Each of a floor robot's two side brushes is turned by a round belt 1.5 mm thick, from a driving pulley of 9.5 mm pitch diameter that runs at 350 rpm. The brush should turn at about 175 rpm. Design the pulley on the brush's shaft; heights are in mm above the floor. The belt's centre runs at z 50.6 and pulls with 0.5 N a strand. The shaft stands in a fixed tower that ends at z 47.3, where its bore is 7.25 and its outside 10.25 in diameter. From z 47.45 to 51.5 it is 6.6 in diameter with two flats 5.2 apart, measured at the foot and narrowing upward by 0.6° a side, and its end takes a 2.2 mm screw. The pulley also keeps the shaft from dropping out of the tower. The brush needs about 2 N mm, and hair may stop it dead. 400,000 a year.

Half the speed asks for twice the driver's pitch diameter: 19 mm. The load is tiny, 2/9.5 = 0.2 N at the belt, so ABS is ample. The groove is a vee with 20° sides and a 1.1 mm floor. When hair stops the brush, the belt slips on the driving pulley, which it wraps less, rather than stalling the motor.

A two-flat bore with 0.08 mm of play carries the torque. Above it a 1.2 mm web lies on the shaft's end and takes the screw, so the pulley can't lift off. The hub's underside is 0.15 mm above the tower and hangs the shaft there.

Rings cored from both faces leave a 1.2 mm web and about the same under the groove, so the rim cools evenly and stays round. Four ribs stiffen the upper side. Two slides form the groove.

The model, in FreeCAD:

```python
"""Brush pulley."""

import math

import FreeCAD as App
import Part
from FreeCAD import Vector

THIN = 1.2  # of the web on the shaft's end
FINE = 0.6  # degrees, on bosses and bores
SMALL_CLEAR = 2.5
TOWER_Z = 47.3
BRUSH_SHAFT_D = 7
BRUSH_FLATS = 5.2
BELT_Z = 50.6
BELT_D = 1.5
BIG_PULLEY = 19
PULLEY_W = 4.2
PULLEY_TOP = BELT_Z + PULLEY_W / 2


def tan(degrees):
    return math.tan(math.radians(degrees))


def turned(profile):
    """A profile of (r, z) revolved about the Z axis."""
    points = [Vector(r, 0, z) for r, z in profile]
    face = Part.Face(Part.makePolygon(points + points[:1]))
    return face.revolve(Vector(0, 0, 0), Vector(0, 0, 1), 360)


def double_d(d, flats, z0, z1):
    """A round with two flats, true to size at z0 and narrowing toward z1."""
    height = z1 - z0
    inset = height * tan(FINE)
    cone = Part.makeCone(d / 2, d / 2 - inset, height, Vector(0, 0, z0))
    # The cone's seam goes to +Y, where a flat removes it
    cone.rotate(Vector(0, 0, 0), Vector(0, 0, 1), 90)
    points = [
        Vector(-d, -flats / 2, z0),
        Vector(-d, flats / 2, z0),
        Vector(-d, flats / 2 - inset, z1),
        Vector(-d, -flats / 2 + inset, z1),
    ]
    wedge = Part.Face(Part.makePolygon(points + points[:1])).extrude(Vector(2 * d, 0, 0))
    return cone.common(wedge)


def groove_ring(pitch_d):
    """The vee that a round belt runs in."""
    floor, half = (pitch_d - BELT_D) / 2, 0.55
    wide = half + 3 * tan(20)
    return turned([(floor, BELT_Z - half), (floor + 3, BELT_Z - wide), (floor + 3, BELT_Z + wide), (floor, BELT_Z + half)])


def annulus(inner_r, outer_r, mouth, floor):
    """A coring between hub and rim."""
    return turned([(inner_r, mouth), (outer_r, mouth), (outer_r - 0.1, floor), (inner_r + 0.1, floor)])


BRUSH_SHAFT_TOP = PULLEY_TOP - THIN


def make_brush_pulley():
    seat, rim_z, r = TOWER_Z + 0.15, BELT_Z - PULLEY_W / 2, BIG_PULLEY / 2

    # Rim and hub
    pulley = Part.makeCylinder(r + 0.85, PULLEY_W, Vector(0, 0, rim_z))
    hub_h = rim_z - seat
    hub = Part.makeCone(4.8, 4.8 + hub_h * tan(FINE), hub_h, Vector(0, 0, seat))
    pulley = pulley.fuse(hub).removeSplitter()

    pulley = pulley.cut(groove_ring(BIG_PULLEY))
    pulley = pulley.cut(annulus(4.8, r - 2, PULLEY_TOP, BELT_Z + 0.6))
    pulley = pulley.cut(annulus(4.9, r - 2, rim_z, BELT_Z - 0.6))

    # Four ribs across the upper coring
    rib = Part.makeBox(r - 1.5 - 4, 1, PULLEY_TOP - BELT_Z, Vector(4, -0.5, BELT_Z))
    ribs = [rib.rotated(Vector(0, 0, 0), Vector(0, 0, 1), 90 * k) for k in range(4)]
    pulley = pulley.multiFuse(ribs).removeSplitter()

    # Shaft seat and screw hole
    pulley = pulley.cut(double_d(BRUSH_SHAFT_D - 0.32, BRUSH_FLATS + 0.08, seat, BRUSH_SHAFT_TOP))
    pulley = pulley.cut(Part.makeCylinder(SMALL_CLEAR / 2, THIN, Vector(0, 0, BRUSH_SHAFT_TOP)))
    return pulley.removeSplitter()


result = make_brush_pulley()
Part.show(result)
```
